Inside the steel door of a vending kiosk, a plastic junction box of 160 g needs a firm mounting on the 2 mm door face, whose outside must show no screws. The box is 110 mm wide and 80 mm high, and its foot has two 4.5 mm holes, 50 mm above and below its middle; the foot must stand 8 mm off the inside of the door face. The door is opened daily and sometimes slammed, and 200 of these mountings are needed a year.

A short flat bar does this job: 12 mm wide, 8 mm thick and 116 mm long. Its thickness gives the 8 mm stand-off directly, so no spacers are needed.

It is mild steel, so it can be welded to the door face and coated with it, and the outside stays free of screws. Two M4 threads go right through at 100 mm centres. In 8 mm of steel they have more than ten turns, ample for a 160 g box even when the door slams. The length leaves 8 mm of metal beyond each hole's centre.

The bar is sawn from stock, then drilled and tapped in a jig. At 200 a year nothing else is worth setting up.

The part in build123d (millimetres):

```python
"""Box rail. A short flat bar, welded to the inside of the door face at y = 0; it carries the door's junction box."""

from build123d import *

X = Vector(1, 0, 0)
Y = Vector(0, 1, 0)
SIDES = (-1, 1)
CUT = Mode.SUBTRACT
GLASS_T = 6
STIFFENER_W = 12
TAPE_T = 2
STIFFENER_T = GLASS_T + TAPE_T
DOOR_BOX_AT, DOOR_BOX_SIZE, BOX_RAIL_L = (-340, 1420), (110, 80, 36), 116


def facing(point, way, x=None):
    """A place whose z axis points that way."""
    return Plane(point, x_dir=x if x is not None else Y if way.X else X, z_dir=way).location


def block(xs, ys, zs, mode=Mode.ADD):
    with Locations((sum(xs) / 2, sum(ys) / 2, sum(zs) / 2)):
        Box(abs(xs[1] - xs[0]), abs(ys[1] - ys[0]), abs(zs[1] - zs[0]), mode=mode)


def rounds(points, way, diameter, length, mode=Mode.ADD):
    with Locations(*[facing(p, way) for p in points]):
        Cylinder(diameter / 2, length, align=(Align.CENTER, Align.CENTER, Align.MIN), mode=mode)


def holes(points, way, diameter, depth):
    rounds(points, way, diameter, depth, CUT)


def both(half):
    return -half, half


DOOR_BOX_SCREWS = [(DOOR_BOX_AT[0], DOOR_BOX_AT[1] + s * (DOOR_BOX_SIZE[1] / 2 + 10)) for s in SIDES]

with BuildPart() as rail:
    block(both(STIFFENER_W / 2), (0, STIFFENER_T), both(BOX_RAIL_L / 2))
    holes([(0, STIFFENER_T, z - DOOR_BOX_AT[1]) for x, z in DOOR_BOX_SCREWS], -Y, 4, STIFFENER_T)

result = rail.part
```
